- One of two upright supports for the pin at the foot of a boom's lift cylinder. This one is on the side where the pin is locked. Datum: the pin's axis.
- Pin: 24.95 mm in diameter, pushed in from the opposite support, 80 mm away.
- Lock: a 50 × 25 × 5 mm plate lies against the outer face and enters a slot in the pin. Its two M6 × 12 screws sit 15 mm to either side and 23.5 mm below the axis.
- Stands on a steel shelf 47 mm below the axis; the shelf ends 38 mm in front of it.
- Behind is a round post of 88.9 mm, its axis 87 mm from the pin's and midway between the supports.
- The cylinder pushes with 15.6 kN, shared by both.
- Outdoors, painted surroundings; 40 a year.

Half of 15.6 kN comes to this side, 7.8 kN, pressing down and back. An 8 mm plate of S355 takes it with 39 MPa of bearing pressure in the pin hole (7,800 N ÷ (25 × 8 mm²)).

The plate is laser-cut and welded to the shelf along its foot and to the post along its back edge, 67 mm behind the pin. The load therefore goes straight into both. The front upper corner is rounded to 35 mm about the pin, which leaves 22.5 mm of steel round the hole there.

The 25 mm hole is reamed after welding, in line with the opposite one, because welding would pull finished holes out of line. A 0.5 mm countersink on the inner face guides the pin in.

Two M6 threads take the lock's screws. After 5 mm of lock plate they reach 7 mm into the 8 mm thickness, so they don't stick out inside.

CAD program (FreeCAD, mm):

```python
"""Far cradle cheek."""

import math
import FreeCAD as App
import Part
from FreeCAD import Vector

POST_X = -210
POST_D = 88.9
LEAD_IN = 0.5
FOOT_X, FOOT_Z = -297, 2497  # lower pin of the lift cylinder
CRADLE_Z = 2450
CRADLE_X = -335
OUTER = 80
CYL_PIN = 25
KEEPER_SCREW = 15
KEEPER_BITE = 4
LUG_T = 8


def keeper_holes(pin, at=0):
    """The keeper plate's two screws, below a pin at that height."""
    return [(x, at - pin / 2 + KEEPER_BITE - KEEPER_SCREW) for x in (-KEEPER_SCREW, KEEPER_SCREW)]


tapped = True

nose, drop = FOOT_X - CRADLE_X - 3, FOOT_Z - CRADLE_Z
back = POST_X - FOOT_X - math.sqrt((POST_D / 2 + 0.15) ** 2 - (OUTER / 2) ** 2)

outline = Part.makePolygon([
    Vector(-nose, 0, 0),
    Vector(-nose, -drop, 0),
    Vector(back, -drop, 0),
    Vector(back, nose, 0),
    Vector(0, nose, 0),
])
mid = nose * math.sqrt(0.5)
rounded = Part.Arc(Vector(0, nose, 0), Vector(-mid, mid, 0), Vector(-nose, 0, 0)).toShape()
plan = Part.Face(Part.Wire(outline.Edges + [rounded]))
part = plan.extrude(Vector(0, 0, LUG_T))

if tapped:
    for x, y in keeper_holes(CYL_PIN):
        part = part.cut(Part.makeCylinder(3, LUG_T, Vector(x, y, 0)))  # M6

part = part.cut(Part.makeCylinder(CYL_PIN / 2, LUG_T))
part = part.cut(Part.makeCone(CYL_PIN / 2, CYL_PIN / 2 + LEAD_IN, LEAD_IN, Vector(0, 0, LUG_T - LEAD_IN)))

result = part
Part.show(result)
```
